Close the battery hatch of a delivery drone. Staff open it by hand by sliding the cover 12 mm forward and lifting it. At 15 m/s the air may lift it with about 9 N.

Datum is the hatch's centre, y to the rear, heights from the outer skin.
- Opening: 168 × 280 mm.
- Foam seal: from 2 to 7 mm outside the opening, 3 mm thick, pressed to 2.
- Skin magnets, 6 mm across: (0, ±151), (±95, 0), (±95, ±128). Their partners are 6 × 2 mm and must meet them at height 2.
- Two rear keepers, 18 wide at x ±56, start at y 172.5. Their lips reach 7 mm forward, 4.3 mm up.
- Two front hooks lie on top, each with a pair of 2.4 mm rivets, at x ±39 and ±59, y −159.6. Their legs' inner faces are at y −172.6.

Rain and sun. Fifty a year.

The hatch rim is flat, so a flat lid will seal it. I rout it from 2 mm ASA sheet, which stands sun and rain; a laser would melt its edges and give off hydrogen cyanide. The sheet is as thick as the magnets, so they sit flush in 6.1 mm holes and meet their partners directly.

The lid is 200 × 342 mm. It covers the seal on all sides and runs back to y 172, where its tail slides 6.5 mm under the keepers. At 4 mm above the skin, its top clears their lips by 0.3 mm. A 12 mm slide frees it completely.

The front edge stops at y −170, just behind the hooks' legs. Four 2.5 mm holes take the rivets.

To push the lid forward, a finger goes into a 26 × 10 mm slot near the tail. The slot lies behind the seal, so it does not let water into the hatch.

The model, in OpenSCAD:

```openscad
// Battery lid.
// About the middle of the hatch, with a finger slot behind the gasket to slide it by. z = 0 is the lid's underside, 2 above the outer skin.

$fn = 96;

GLUE_GAP = 0.1;
EDGE = 6;
BROW_LEAN = 10;
DECK_SLOPE = 5.4;
// the opening, and how far its middle lies behind the fold where the drone's steep front (the brow) meets its deck, both taken EDGE inside the outer skin
HATCH = [168, 280];
HATCH_Y = 166;
HATCH_R = 12;
LID_T = 2;
LID_R = 16;
LID_RIM = 16;
LID_TAIL = 32;
LID_FRONT = -4;
FINGER_SLOT = [26, 10];
GASKET_GAP = 2;
// eight pairs of 6 N round the hatch: one flush in the lid, one glued on the rim
MAGNET_D = 6;
MAGNET_OUT = 11;
HOOKS = [-49, 49];
HOOK_T = 1;
HOOK_DROP = 21;
HOOK_RIVETS = [[-12, -10], [-12, 10]];
RIVET_HOLE = 2.5;
BROW_FOLD = 90 - BROW_LEAN + DECK_SLOPE;
HOOK_Z = EDGE + GASKET_GAP + LID_T + HOOK_T;
HOOK_LEG = HOOK_DROP - 2.5 * HOOK_T;

// The y of the brow's outer face, from that fold, at height z over the deck's plane EDGE inside the outer skin.
function brow_y(z) = (z * cos(BROW_FOLD) - EDGE) / sin(BROW_FOLD);

function magnet_points(mouth, out = MAGNET_OUT) =
    let (x = mouth[0] / 2 + out, y = mouth[1] / 2 + out)
    concat(
        [[0, -y], [0, y]],
        [for (s = [-1, 1], n = [-1, 0, 1]) [s * x, n * (mouth[1] / 2 - HATCH_R)]]
    );

HATCH_MAGNETS = magnet_points(HATCH);
HOOK_Y = brow_y(HOOK_Z - HOOK_LEG) + HOOK_T;

module rounded_rectangle(size, r) {
    offset(r = r)
        square([size[0] - 2 * r, size[1] - 2 * r], center = true);
}

module slot(size) {
    hull()
        for (s = [-1, 1])
            translate([s * (size[0] - size[1]) / 2, 0])
                circle(d = size[1]);
}

module battery_lid() {
    front = LID_FRONT - HATCH_Y;
    rear = HATCH[1] / 2 + LID_TAIL;

    linear_extrude(height = LID_T)
        difference() {
            translate([0, (front + rear) / 2])
                rounded_rectangle([HATCH[0] + 2 * LID_RIM, rear - front], LID_R);

            for (p = HATCH_MAGNETS)
                translate(p)
                    circle(d = MAGNET_D + GLUE_GAP);

            translate([0, rear - FINGER_SLOT[1]])
                slot(FINGER_SLOT);

            for (x = HOOKS, rivet = HOOK_RIVETS)
                translate([x + rivet[1], HOOK_Y - rivet[0] - HATCH_Y])
                    circle(d = RIVET_HOLE);
        }
}

battery_lid();
```
